The lower front cover of a round hospital robot comes off whenever the battery is changed. Heights are above the floor, radii from the robot's axis, angles from the right-hand side (front = 90°), in mm.

- It covers heights 141 to 345. A rear cover of the same section meets it on the plane through the axis.
- Below, it lines up with a rim of 272 radius. A sensor band of 268.5 outside radius is bonded behind its lowest 8 mm.
- Above, it meets a body of 220 radius. A ring behind that joint reaches out to 216.
- Two supports with M4 nuts stand behind it at height 200, at 38° and 142°.
- A laser scanner looks out between heights 262 and 284, over 145° of the front. Its tray reaches radius 255 at height 245.
- It is wiped daily with disinfectant and knocked by beds. No screw head may stand proud.
- 300 a year.

A double-curved shell more than half a metre wide, 300 times a year, suits forming sheet over one raised tool. ASA, 3 mm thick, takes knocks and wiping. Over the tool the sheet stretches to about 2.1 times its area, so it starts at about 6.5 mm to end at 3 on average; the first shell is measured at the screw holes, whose countersinks go 2.25 mm deep. Front and rear are formed as one closed shell and then parted. Each half ends 0.15 mm from the middle plane, which leaves a 0.3 mm joint. A 6 mm cutter takes more than that, so the tool has a straight strip 5.7 mm wide between its two halves, which is cut away.

The lower wall leans in from radius 272 to 267.1 over 94 mm, which is 3° of draft to release it from the tool. Its inside at the foot just clears the sensor band, leaving a glue gap. Above height 235 the wall flares in to 223 and ends at 220.5, level with the body. Large radii, 50 and 80 mm, soften both bends and are easy to wipe.

The router cuts the scanner's slot from height 256 to 286, which frames its view with a few millimetres to spare. A knock can start a crack at a sharp corner, so the slot's four corners are rounded to 3 mm, the radius of the 6 mm cutter, which stays outside the 145°. Two countersunk holes, 4.5 and 9 mm, let flush M4 screws hold the cover, so it comes off quickly.

The part in build123d (millimetres):

```python
"""Front skirt."""

import math
from build123d import *

WALL = 3
SEAM = 0.3
BASE_R = 272
BAND_Z1 = 141
BODY_R = 220
BODY_Z0 = 345
FLARE_FOOT, FLARE_TOP = (267.1, 235), (223, 314)  # draft below the flare
SKIRT = [(BASE_R, BAND_Z1), (*FLARE_FOOT, 50), (*FLARE_TOP, 80), (BODY_R + 0.5, BODY_Z0)]
STAY_ANGLES, STAY_Z = (38, 142, 218, 322), 200  # the skirt comes off in halves, each on two flush screws
SLOT_Z0, SLOT_Z1, SLOT_SPAN, SLOT_R, SLOT_W = 256, 286, 145, 249, 40
SLOT_CORNER = 3  # a knock can start a crack at a sharp one
CLEAR = {3: 3.4, 4: 4.5, 5: 5.5, 6: 6.6, 8: 9}
SINK_D = 9  # countersink for ISO 10642 M4
UP = (0, 0, 1)
FRONT = (0, 1, 0)


def sin(angle):
    return math.sin(math.radians(angle))


def cos(angle):
    return math.cos(math.radians(angle))


def turn(point, angle):
    """The point, turned about the body's axis."""
    x, y, *rest = point
    return (x * cos(angle) - y * sin(angle), x * sin(angle) + y * cos(angle), *rest)


def facing(point, way):
    """The place of a screw or fitting whose head looks that way."""
    return Location(Plane(origin=point, z_dir=way))


def between(a, b, z):
    """The radius at height z on the straight from a to b."""
    return a[0] + (b[0] - a[0]) * (z - a[1]) / (b[1] - a[1])


def on_cone(foot, top, angle, z):
    """The place of a fitting on a straight part of the skirt."""
    (r0, z0), (r1, z1) = foot, top
    return facing(turn((between(foot, top, z), 0, z), angle), turn((z1 - z0, 0, r0 - r1), angle))


SKIRT_SEATS = [on_cone(SKIRT[0], FLARE_FOOT, a, STAY_Z) for a in STAY_ANGLES]


def path(corners, inset=0, closed=False):
    """Edges through corners (x, y), (x, y, radius) or (x, y, -chamfer), moved by inset to the left of their run."""
    points, last = [Vector(c[0], c[1]) for c in corners], len(corners) - 1
    stations, edges = [], []
    for k, point in enumerate(points):
        come = (point - points[k - 1]).normalized() if k or closed else None
        go = (points[(k + 1) % len(points)] - point).normalized() if k < last or closed else come
        come = go if come is None else come
        bend = math.atan2(come.cross(go).Z, come.dot(go))
        left = Vector(-come.Y - go.Y, come.X + go.X).normalized()
        point, size = point + left * (inset / math.cos(bend / 2)), (*corners[k], 0)[2]
        radius = size - math.copysign(1, bend) * inset if size > 0 else 0
        cut = radius * math.tan(abs(bend) / 2) if size > 0 else -size
        crown = point + left * math.copysign(radius * (1 / math.cos(bend / 2) - 1), bend)
        stations.append((point - come * cut, crown if radius else None, point + go * cut))
    for k, (start, crown, end) in enumerate(stations):
        if (end - start).length > 1e-6:
            edges.append(Edge.make_line(start, end) if crown is None else Edge.make_three_point_arc(start, crown, end))
        if k < last or closed:
            edges.append(Edge.make_line(end, stations[(k + 1) % len(stations)][0]))
    return edges


def strip(corners, thickness, plane=Plane.XZ):
    """The section of an even wall that lies to the left of the corners' run."""
    outer, inner = path(corners), path(corners, thickness)
    return plane * Face(Wire([*outer, Edge.make_line(outer[-1] @ 1, inner[-1] @ 1), *inner, Edge.make_line(inner[0] @ 0, outer[0] @ 0)]))


def skirt_half(way, seats):
    with BuildPart() as half:
        revolve(strip(SKIRT, WALL), Axis.Z)
        split(bisect_by=Plane((0, 0, 0), z_dir=way).offset(SEAM / 2))
        with Locations(*seats):
            CounterSinkHole(CLEAR[4] / 2, SINK_D / 2, WALL + 1, 90)
    return half.part


with BuildPart() as slot:
    with BuildSketch(Plane.XY.offset(SLOT_Z0)):
        SlotArc(Edge.make_circle(SLOT_R, start_angle=90 - SLOT_SPAN / 2, end_angle=90 + SLOT_SPAN / 2), SLOT_W)
    extrude(amount=SLOT_Z1 - SLOT_Z0, dir=UP)
    fillet([e for e in slot.edges() if abs(e.tangent_at(0).Z) < 0.5], SLOT_CORNER)  # rounds the slot's corners in the wall

with BuildPart() as skirt:
    add(skirt_half(FRONT, SKIRT_SEATS[:2]))
    add(slot.part, mode=Mode.SUBTRACT)

result = skirt.part
```
